A steel strap holds down the 6 kg battery of a mobile robot. Please design the soft layer between them, so that the pack neither rattles nor gets scratched.

Datum: the pack's flat top under the middle of the strap, 14 mm behind the pack's own middle. The top is 136 mm wide with edges rounded to 3 mm. The strap crosses it, is 25 mm wide and 1.5 mm thick, and bends down close to both sides with a 2 mm inside radius. The gap between strap and pack is 1.7 mm.

The strap slides in over the pack from the rear, and the layer must come and go with it. The robot brakes at up to 2 m/s² and crosses door sills. The air can be damp with disinfectant. 200 a year.

To stop rattling, the layer has to fill the gap under slight pressure. A 2 mm sheet is 0.3 mm, or 15 percent, too thick for a 1.7 mm gap. To squeeze solid rubber of about 4 MPa stiffness that far all over would take at least 4 MPa × 0.15 × 120 mm × 25 mm = 1800 N. But about 65 N spread along the strap already bows it up by 0.3 mm, even with its ends held fast. So the strap gives way in the middle, and the pad is squeezed mainly near its ends, where the bends keep the strap stiff. That still holds the pack without play, also if it is a little less than 0.3 mm lower.

I choose EPDM rubber: it springs back, grips the pack and stands damp air and dilute disinfectant. Self-adhesive sheet fixes it to the strap's underside, so both slide in and out as one piece.

The pad is as wide as the strap, 25 mm. It is 120 mm long and ends 8 mm short of the pack's sides. It therefore lies only on the flat top and keeps out of the strap's bends, where it would crease. The corners have a 2 mm radius, so they are less likely to peel.

It is a plain outline cut from sheet. At this number a mould would earn nothing.

The part in FreeCAD (millimetres):

```python
"""Battery pad."""

import FreeCAD as App
import Part
from FreeCAD import Vector

BATTERY = (136, 240, 104)
BATTERY_PAD = 2
STRAP_W = 25

length = BATTERY[0] - 16
pad = Part.makeBox(length, STRAP_W, BATTERY_PAD, Vector(-length / 2, -STRAP_W / 2, 0))

# round the four upright corners
corners = [e for e in pad.Edges if e.BoundBox.XLength < 0.01 and e.BoundBox.YLength < 0.01]
result = pad.makeFillet(2, corners)

Part.show(result)
```
